A balancing cylinder on a robot hangs from a single pin that stands out of the cast-iron column. 1,500 pins are needed a year.

Measured from the machined face of the column's boss:
- inward, there is 85 mm of solid iron round the pin's axis, apart from a cast 30 mm hole;
- outward, a 2 mm support washer, then two roller bearings side by side, each 40 mm in bore and 38 wide;
- the cylinder pulls square to the pin, 40 mm out, with 28 to 37 kN at every stroke and 43 kN at most.

The cylinder rocks on its bearings, which need a little end play. Fitters must be able to take the cylinder off with hand tools and, if need be, draw the pin. It stands in splashes.

As the pin is held at one end only, bending decides. At the boss's face it is 43,000 N × 40 mm, which makes 274 MPa in a 40 mm pin. Quenched and tempered 42CrMo4 bears that with room for the changing load; mild steel would not.

It is turned from bar and ground to 39.98 mm over its whole length, so one diameter serves bearings and boss. The boss is bored 0.04 mm smaller, and the pin goes in chilled. Seventy millimetres sit in the iron. The pressure at the mouth is then about 114 MPa, counted as a straight-line spread.

Outside it ends at 78.3 mm, 0.3 beyond the bearings. A washer pulled against this end therefore keeps the cylinder on and leaves its play. An M16 thread, 28 mm deep, takes the washer's bolt, and a puller when the pin must come out. Cold, the pin holds with about 104 kN: the fit presses with some 79 MPa on 8,800 mm², at a friction of 0.15. An M16 screw of grade 8.8 yields at 100 kN. The puller must therefore be hydraulic, with a screw of grade 12.9, which bears 150 kN, and the boss is first warmed quickly to 50 K above the pin, which takes away about half the grip. Both ends have 1 mm chamfers.

CAD program (CadQuery, mm):

```python
"""Pivot pin."""

import math
import cadquery as cq

PITCH = {16: 2}
PIVOT_FACE = 195
PIVOT_PIN_D = 39.98


def core_d(thread):
    """The tap drill."""
    return thread - PITCH[thread]


def tap_cutter(d, depth):
    """A tapped hole down from the origin, with its pilot hole and the drill's point."""
    core, deep = core_d(d) / 2, depth + 3 * PITCH[d]
    tip = deep + core * math.tan(math.radians(20))
    return (
        cq.Workplane("XZ")
        .polyline([(0, 0), (d / 2, 0), (d / 2, -depth), (core, -depth), (core, -deep), (0, -tip)])
        .close()
        .revolve(360, (0, 0, 0), (0, 1, 0))
    )


BALANCE_Z = 235
EYE_BEARING = (40, 68, 38)
PIVOT_END = BALANCE_Z + EYE_BEARING[2] + 0.3 - PIVOT_FACE  # the washer bears on the pin, and leaves the bearings their play

pin = (
    cq.Workplane("XY", origin=(0, 0, -70))
    .circle(PIVOT_PIN_D / 2)
    .extrude(PIVOT_END + 70)
    .faces("<Z or >Z")
    .edges()
    .chamfer(1)
)
pivot_pin_hole = tap_cutter(16, 28).translate((0, 0, PIVOT_END))  # for the retaining bolt, and a puller

result = pin.cut(pivot_pin_hole)
```
